Last pinion before the output of a 2.75 N m robot servo. It turns on a fixed pin and is driven by a wheel mounted on it. Heights are from its lower thrust face.

Neighbours:
- Fixed pin, hardened, Ø2.00
- Output wheel: hardened steel, module 0.5, 33 teeth, shift −0.3, 20°, from 0 to 3.8 mm, on 10.85 mm centres; reduction 3.3:1
- Wheel to be carried: hardened steel, 1.9 mm thick, from 4.2 to 6.1 mm, pushed on from above
- Bush face at 6.4 mm

Duty: 0.83 N m at stall, shocks from a walking robot, grease. The shop can't grind a bore of 2 mm. Yearly need: 50,000.

At stall the tooth force is 0.83 / 0.00235 = 353 N on a tooth of module 0.5, so both sides of this mesh need hard flanks. The pinion is 16MnCr5, hobbed and then case-hardened.

- 33 / 3.3 gives ten teeth. The +0.5 shift avoids undercut, thickens the roots and, with the wheel's −0.3, gives the 10.85 mm centres.
- Tips at 0.85 module keep a land on top of each tooth; the outside is Ø6.35.
- The teeth run the full 6.3 mm. The upper 2.1 mm are topped to Ø5.43, where the carried wheel is pressed on and keyed by them. It stops on the full teeth at 4.2 mm.
- The 2.03 bore is reamed before hardening and runs plain right through, with 1.1 mm of steel between it and the tooth roots.

The model, in CadQuery:

```python
"""Third pinion."""

from math import acos, cos, pi, radians, sin, tan
import cadquery as cq

PRESSURE_ANGLE, ROOT_FILLET = 20, 0.35  # the fillet in modules
PINION = (0.85, 0.01)
THIRD_PINION = (0.5, 10, 0.5, *PINION)
PIN_BORE_D = 2.03
PRESS = 0.03
EDGE, LEAD_IN, END_PLAY = 0.1, 0.2, 0.2  # broken edge; chamfer of a fit; end play of each shaft, and room for the mouldings' scatter
THIRD_STUB_D = 5.4
GEAR_GAP = 2 * END_PLAY
FIRST_WHEEL_W, SECOND_WHEEL_W, OUTPUT_W, THIRD_WHEEL_W = 0.9, 1.8, 3.8, 1.9
FIRST_WHEEL_Z = -0.4
SECOND_WHEEL_Z = FIRST_WHEEL_Z + FIRST_WHEEL_W + GEAR_GAP
OUTPUT_Z = SECOND_WHEEL_Z + SECOND_WHEEL_W + GEAR_GAP
THIRD_WHEEL_Z = OUTPUT_Z + OUTPUT_W + GEAR_GAP
UPPER_BEARING_Z = THIRD_WHEEL_Z + THIRD_WHEEL_W + GEAR_GAP
UPPER_BUSH_Z = UPPER_BEARING_Z - EDGE
THIRD_PINION_Z = OUTPUT_Z
THIRD_PINION_L = UPPER_BUSH_Z - END_PLAY / 2 - THIRD_PINION_Z
THIRD_STUB_L = THIRD_PINION_Z + THIRD_PINION_L - THIRD_WHEEL_Z


def polar(radius, angle):
    return cq.Vector(radius * cos(angle), radius * sin(angle), 0)


def tip_d(gear):
    module, teeth, shift, addendum, _ = gear
    return module * (teeth + 2 * shift + 2 * addendum)


def root_d(gear):
    module, teeth, shift, *_ = gear
    return module * (teeth + 2 * shift - 2.5)


def toothed(gear):
    """Involute outline with a tooth on +x."""
    module, teeth, shift, _, thinning = gear
    pressure = radians(PRESSURE_ANGLE)
    base, root = module * teeth / 2 * cos(pressure), root_d(gear) / 2
    tip = tip_d(gear) / 2
    thickness = module * (pi / 2 + 2 * shift * tan(pressure)) - thinning

    def half_angle(radius):
        roll = acos(min(base / radius, 1))
        return thickness / (module * teeth) + tan(pressure) - pressure - tan(roll) + roll

    def both_flanks(points):
        return points, [cq.Vector(p.x, -p.y, 0) for p in points]

    foot = max(base, root + ROOT_FILLET * module)
    radii = [foot + (tip - foot) * (k / 4) ** 1.5 for k in range(5)]
    flanks = both_flanks([polar(r, half_angle(r)) for r in radii])
    toe_angle = half_angle(foot) + ROOT_FILLET * module / root
    toes = both_flanks([polar(root, toe_angle), polar(1, toe_angle - pi / 2)])
    (upper, lower), (upper_toe, lower_toe) = flanks, toes
    tooth = [
        cq.Edge.makeTangentArc(*lower_toe, lower[0]),
        cq.Edge.makeSpline(lower),
        cq.Edge.makeThreePointArc(lower[-1], polar(tip, 0), upper[-1]),
        cq.Edge.makeSpline(upper),
        cq.Edge.makeTangentArc(*upper_toe, upper[0]),
        cq.Edge.makeThreePointArc(upper_toe[0], polar(root, pi / teeth), polar(root, 2 * pi / teeth - toe_angle)),
    ]
    return cq.Wire.assembleEdges(
        [
            edge.rotate(cq.Vector(0, 0, 0), cq.Vector(0, 0, 1), 360 * k / teeth)
            for k in range(teeth)
            for edge in tooth
        ]
    )


def turned(*points):
    """Solid of revolution about the axis from (diameter, height) pairs."""
    return (
        cq.Workplane("XZ")
        .polyline([(d / 2, z) for d, z in points])
        .close()
        .revolve(360, (0, 0, 0), (0, 1, 0))
    )


def wheel_seat(gear, stub_d, start, end):
    """What is taken off a pinion's teeth where its wheel sits, with a lead-in at start. The topped teeth key into the wheel, which stops against the full ones."""
    seat, outside, lead_in = stub_d + PRESS, 2 * tip_d(gear), LEAD_IN if end > start else -LEAD_IN
    return turned((seat - 2 * LEAD_IN, start), (outside, start), (outside, end), (seat, end), (seat, start + lead_in))


result = (
    cq.Workplane("XY")
    .add(toothed(THIRD_PINION))
    .toPending()
    .extrude(THIRD_PINION_L)
    .cut(wheel_seat(THIRD_PINION, THIRD_STUB_D, THIRD_PINION_L, THIRD_PINION_L - THIRD_STUB_L))
    .cut(cq.Workplane("XY").circle(PIN_BORE_D / 2).extrude(THIRD_PINION_L))
)
```
